This part shuts the greased gear case of a robot cleaner's right wheel arm against dust (60,000 a year); from the axle, with x forward, y up and z outboard, the case's rim lies at z = 15 mm, with outer radii of 20.7 about the axle and 14.7 about (50.3, 11.6) and inner ones of 19.15 and 13.15, and it has posts at (−20.4, 7.4), (−5.6, −21), (33.1, 25.5) and (44.7, −7.1). Two 2 mm gear pins end at z = 14.9 at (35.7, 8.2) and at z = 16 at (21, 4.9), with their gears ending at 9.6 and 14.6, and a spring pulls rearward with 6.9 N at (44, 33), z = 16. The arm drops by 22° about (56, −13) until this part lands with about 5 N on a floor 6 mm below that pivot, whose edge starts at z = 17.8; a microswitch 5.8 mm thick, with 2 mm holes 6.5 apart, rides along and meets the same floor.

One ABS moulding does five jobs here, so injection moulding pays for its shape.

The base is a 2 mm plate with ears over the four posts. A lip 1.2 mm deep enters the rim with 0.15 mm of clearance and makes a lapped joint against dust.

Both gear pins end in blind 2.05 mm holes with 0.15 mm of end play. The first has a boss that reaches down to 0.2 mm from its gear; the second gear already ends near the plate, so its boss is only 0.2 mm high.

The spring's horn is part of the plate and lies in the spring's own plane, so the pull doesn't twist it. Round the 2.5 mm eye it is 6.4 mm wide.

A 5 mm peg, 3 mm high, reaches z = 20 and so lands on 2.2 mm of the floor's edge. The microswitch sits on a 1.9 mm peg and one screw, whose boss stands inside the case.

The part in CadQuery (millimetres):

```python
"""Right arm cover, drawn from the axle with x forward, y up and z outboard.

FLOOR, AXLE_Z, PIVOT_Z and the heights in HORN and LIFT_SWITCH count from the ground; there and in hanging(), y is forward and z is up.
"""

import math
import cadquery as cq

THIN = 2
DRAFT = 1
FLOOR = 14
SMALL_CLEAR = 2.5
SMALL_BOSS = 5
TINY_PILOT, TINY_BOSS = 1.3, 4.2  # for a 1.7 mm thread-forming screw
SWITCH_HOLE = 3.25
FINE, COARSE = 0.5, 0.8
PINION = 12
WHEEL48 = 48
AXLE_TEETH = 42
GEAR_STEP = 3.5
GEAR_PIN = 2
GEAR_LEVEL = THIN + 0.6  # the first wheel, over the motor's face
ARM_PINS = (0.9, 2)
ARM_PIN_L = 14
PIN_PLAY = 0.15
WHEEL_D = 66
AXLE_Z = WHEEL_D / 2
ARM_DEPTH = 15
ARM_RISE = 13
ARM_END_R = 21
ARM_MOTOR_R = 15
PIVOT_Y = 56
PIVOT_Z = 20
ARM_DROP = 22
ARM_SECOND = COARSE * (PINION + AXLE_TEETH) / 2  # the shafts, along the train from the axle
FINE_STAGE = FINE * (PINION + WHEEL48) / 2
ARM_FIRST, ARM_MOTOR = ARM_SECOND + FINE_STAGE, ARM_SECOND + 2 * FINE_STAGE
ARM_SCREWS = [(-20.4, 7.4), (-5.6, -21), (33.1, 25.5), (44.7, -7.1)]
HORN = (44, 66)
LIFT_SWITCH, STOP_PEG, STOP_PEG_D = (26, FLOOR + 6.3), 14, 5  # where they lie when the wheel hangs


def polar(r, angle, centre=(0, 0)):
    return centre[0] + r * math.cos(math.radians(angle)), centre[1] + r * math.sin(math.radians(angle))


def turned_about(point, centre, angle):
    dx, dy = point[0] - centre[0], point[1] - centre[1]
    return polar(math.hypot(dx, dy), math.degrees(math.atan2(dy, dx)) + angle, centre)


def belt(a, ra, b, rb):
    """Two circles and the tangents between them."""
    way = math.degrees(math.atan2(b[1] - a[1], b[0] - a[0]))
    spread = math.degrees(math.acos((ra - rb) / math.dist(a, b)))
    return (
        cq.Workplane("XY", origin=(0, 0, ARM_DEPTH))
        .moveTo(*polar(ra, way + spread, a))
        .threePointArc(polar(ra, way + 180, a), polar(ra, way - spread, a))
        .lineTo(*polar(rb, way - spread, b))
        .threePointArc(polar(rb, way, b), polar(rb, way + spread, b))
        .close()
    )


def rod(d, centre, z0, z1, draft=0):
    """A round bar from z0 to z1; with draft it narrows toward z1."""
    plane = "XY" if z1 > z0 else "YX"
    bar = cq.Workplane(plane, origin=(*centre, z0)).circle(d / 2)
    return bar.extrude(abs(z1 - z0), taper=draft) if draft else bar.extrude(abs(z1 - z0))


def on_arm(along, across=0):
    """A point of the arm, with x forward and y up from the axle."""
    return turned_about((along, across), (0, 0), ARM_RISE)


def hanging(y, z):
    """The point of the arm that comes to (y, z) when the wheel hangs."""
    y, z = turned_about((y, z), (PIVOT_Y, PIVOT_Z), -ARM_DROP)
    return y, z - AXLE_Z


def arm_outline(t=0):
    return belt((0, 0), ARM_END_R - t, on_arm(ARM_MOTOR), ARM_MOTOR_R - t)


eye, outside = (HORN[0], HORN[1] - AXLE_Z), ARM_DEPTH + THIN
base = cq.Workplane("XY", origin=(0, 0, ARM_DEPTH))
lip = arm_outline(THIN).extrude(-1.2).cut(arm_outline(THIN + 1).extrude(-1.2))

cover = (
    arm_outline(0.25).extrude(THIN)
    .union(belt(eye, 3.2, on_arm(ARM_MOTOR - 2, 3), 9).extrude(THIN))
    .union(base.pushPoints(ARM_SCREWS).circle(SMALL_BOSS / 2).extrude(THIN))
    .union(lip)
    .cut(base.pushPoints([*ARM_SCREWS, eye]).circle(SMALL_CLEAR / 2).extrude(THIN))
)

# Blind in case and cover, so that the pin is shut in.
for along, end, foot in zip((ARM_FIRST, ARM_SECOND), (GEAR_LEVEL + 7, GEAR_LEVEL + GEAR_STEP + 8.5), ARM_PINS):
    cover = cover.union(rod(4.4, on_arm(along), ARM_DEPTH, end + 0.2, 0.6))
    cover = cover.cut(rod(GEAR_PIN + 0.05, on_arm(along), end + 0.2, foot + ARM_PIN_L + PIN_PLAY))

stop = hanging(STOP_PEG, FLOOR + STOP_PEG_D / 2)  # lands on the chassis when the wheel hangs
cover = cover.union(rod(STOP_PEG_D, stop, outside, outside + 3))
cover = cover.cut(rod(1.8, stop, outside + 3, outside, DRAFT))

# A peg locates the microswitch by one hole; a screw holds it by the other.
switch = hanging(*LIFT_SWITCH)
peg = polar(SWITCH_HOLE, 180 - ARM_DROP, switch)
screw = polar(-SWITCH_HOLE, 180 - ARM_DROP, switch)
cover = cover.union(rod(1.9, peg, outside, outside + 2.8))
cover = cover.union(rod(TINY_BOSS, screw, ARM_DEPTH, outside - 4.8, DRAFT))
cover = cover.cut(rod(TINY_PILOT, screw, outside, outside - 4.8, 0.55))

result = cover
```
